- Closes the 247 mm mouth of a steam steriliser's chamber. It floats on the door.
- Datum: the chamber's axis and the front face of its sealing rim; "out" is toward the user.
- Steam at 3 bar acts out to 134 mm radius: 16.9 kN outward. Full vacuum reverses the load.
- A shimmed support ring, radii 128 to 134 mm, takes the load 13 mm out. A flat door plate lies 16 mm out.
- A 20 mm boss carries the lid at its middle; the boss ends 11 mm in.
- A silicone gasket seats 10 mm out. Its foot spans radii 123 to 138.6 mm and is 6 mm high. Under vacuum the lid must be free to move 1.5 mm in.
- Trays begin 18 mm in. The door's trim leaves 142 mm radius.
- Number: 3,000 a year.
- Wetted by steam at 134 °C; wiped with 70% ethanol.

A flat 3 mm disc on the support ring would see 1.24 × 0.3 × 131² / 3² = 710 MPa, far beyond what 304 yields at. The lid is therefore a shallow dome of 560 mm radius, where the direct stress is 0.3 × 560 / (2 × 3) = 28 MPa. Bending near the groove comes on top and must be proved by a pressure test. Steam presses on the dome's convex side, so the direct stress is compression and the dome could buckle. A perfect sphere would do so at 1.21 × 185,000 × (3 / 560)² = 6.4 MPa; a fifth of that, to allow for flaws in shape, is still four times the load. Eight radial ribs deepen the section.

The door plate leaves 3 mm behind the lid's edge, so the dome rises into the chamber. Its middle stands 14 mm past the rim's face, 4 mm short of the trays.

Round the edge runs a groove 14 mm wide, which grips the wider foot of the gasket. Its flat back sits on the support ring. The outer wall is 8.5 mm high and ends 1.5 mm short of the rim, which leaves the travel needed under vacuum.

At 3,000 a year press tools pay. The blank is drawn, restruck for groove and ribs, trimmed, and polished for wiping.

The model, in FreeCAD:

```python
"""Lid. Z = 0 is the floor of the gasket's groove, 10 mm out from the rim's face; Z points into the chamber."""

import math

import FreeCAD as App
import Part
from FreeCAD import Vector

LID_R = 141
LID_T = 3
LID_WALL = 8.5
LID_RISE = 24
GROOVE_R = 124
DOME_R, DOME_TOP = 560, 20.5
RIBS = 8
RIB_R = 9
RIB_ENDS = ((38, 14), (104, 4.5))
ORIGIN, UP = Vector(0, 0, 0), Vector(0, 0, 1)
DOME_CENTER = Vector(0, 0, DOME_TOP - DOME_R)


def normal(a, b):
    """The upper normal of the line from a to b in the XZ plane."""
    way = b - a
    return Vector(-way.z, 0, way.x).normalize()


def line_fillet(corner, n1, n2, radius):
    """Centre, end normals and radius of a fillet between two lines; a hollow one has a negative radius."""
    center = corner - (n1 + n2) * (radius / (1 + n1.dot(n2)))
    return center, n1, n2, radius


def dome_fillet(corner, n, radius):
    """Centre of a fillet between a line with normal n and the dome, and the dome's normal there."""
    height = n.dot(corner - DOME_CENTER) - radius
    along = math.sqrt((DOME_R - radius) ** 2 - height ** 2)
    center = DOME_CENTER + n * height - Vector(n.z, 0, -n.x) * along
    return center, (center - DOME_CENTER).normalize()


def lid_form(sink):
    """All that lies behind the lid's wetted face, or sink further back."""
    wall_r = LID_R - LID_T
    start, end = (Vector(r, 0, z) for r, z in RIB_ENDS)

    # half a slot below the rib's axis, so that the seam stays inside the form
    rib_r = RIB_R - sink
    way = (end - start).normalize()
    down = normal(start, end) * -1
    tail, tip = start - way * rib_r, end + way * rib_r
    low_start, low_end = start + down * rib_r, end + down * rib_r
    rib_wire = Part.Wire([
        Part.Arc(tail, start + (down - way).normalize() * rib_r, low_start).toShape(),
        Part.LineSegment(low_start, low_end).toShape(),
        Part.Arc(low_end, end + (down + way).normalize() * rib_r, tip).toShape(),
        Part.LineSegment(tip, tail).toShape(),
    ])
    rib = Part.Face(rib_wire).revolve(start, way, 360)

    # the section's fillets keep their centres when the face sinks
    dome_start, dome_end = (Vector(r, 0, DOME_TOP - DOME_R + math.sqrt(DOME_R ** 2 - r * r))
                            for r in (21, GROOVE_R - 1))
    top, foot = Vector(15, 0, LID_RISE), Vector(GROOVE_R, 0, 0)
    slope, drop = normal(top, dome_start), normal(dome_end, foot)
    center_in, dome_in = dome_fillet(dome_start, slope, -4)
    center_out, dome_out = dome_fillet(dome_end, drop, 5)
    fillets = (
        line_fillet(top, UP, slope, 6),
        (center_in, slope, dome_in, -4),
        (center_out, dome_out, drop, 5),
        line_fillet(foot, drop, UP, -2.5),
        line_fillet(Vector(wall_r, 0, 0), UP, Vector(-1, 0, 0), -2.5),
    )

    first = Vector(0, 0, LID_RISE - sink)
    last = first
    edges = []
    for center, n1, n2, radius in fillets:
        a, middle, b = (center + n * (radius - sink) for n in (n1, (n1 + n2).normalize(), n2))
        if n1 is dome_out:
            crest = DOME_CENTER + (dome_in + dome_out).normalize() * (DOME_R - sink)
            edges.append(Part.Arc(last, crest, a).toShape())
        else:
            edges.append(Part.LineSegment(last, a).toShape())
        edges.append(Part.Arc(a, middle, b).toShape())
        last = b
    edges += Part.makePolygon([
        last,
        Vector(wall_r + sink, 0, 40 - sink),
        Vector(160 - sink, 0, 40 - sink),
        Vector(160 - sink, 0, -20 + sink),
        Vector(0, 0, -20 + sink),
        first,
    ]).Edges
    form = Part.Face(Part.Wire(edges)).revolve(ORIGIN, UP, 360)

    ribs = [rib.rotated(ORIGIN, UP, (i + 0.5) * 360 / RIBS) for i in range(RIBS)]
    form = form.fuse(ribs).removeSplitter()

    # where the ribs meet the dome: on the dome, but clear of the section's own edges
    rib_edges = []
    for e in form.Edges:
        if any(abs(v.Y) < 0.01 for v in e.Vertexes):
            continue
        middle = e.valueAt((e.FirstParameter + e.LastParameter) / 2)
        if abs(middle.distanceToPoint(DOME_CENTER) - (DOME_R - sink)) < 0.01:
            rib_edges.append(e)
    return form.makeFillet(3 + sink, rib_edges)


lid = lid_form(0).cut(lid_form(LID_T))
trim = Part.Face(Part.makePolygon([Vector(r, 0, z) for r, z in (
    (0, -5), (LID_R + 5, -5), (LID_R + 5, LID_WALL), (GROOVE_R, LID_WALL), (GROOVE_R, 30), (0, 30), (0, -5))]))
lid = lid.common(trim.revolve(ORIGIN, UP, 360))  # trimmed

result = lid
Part.show(result)
```
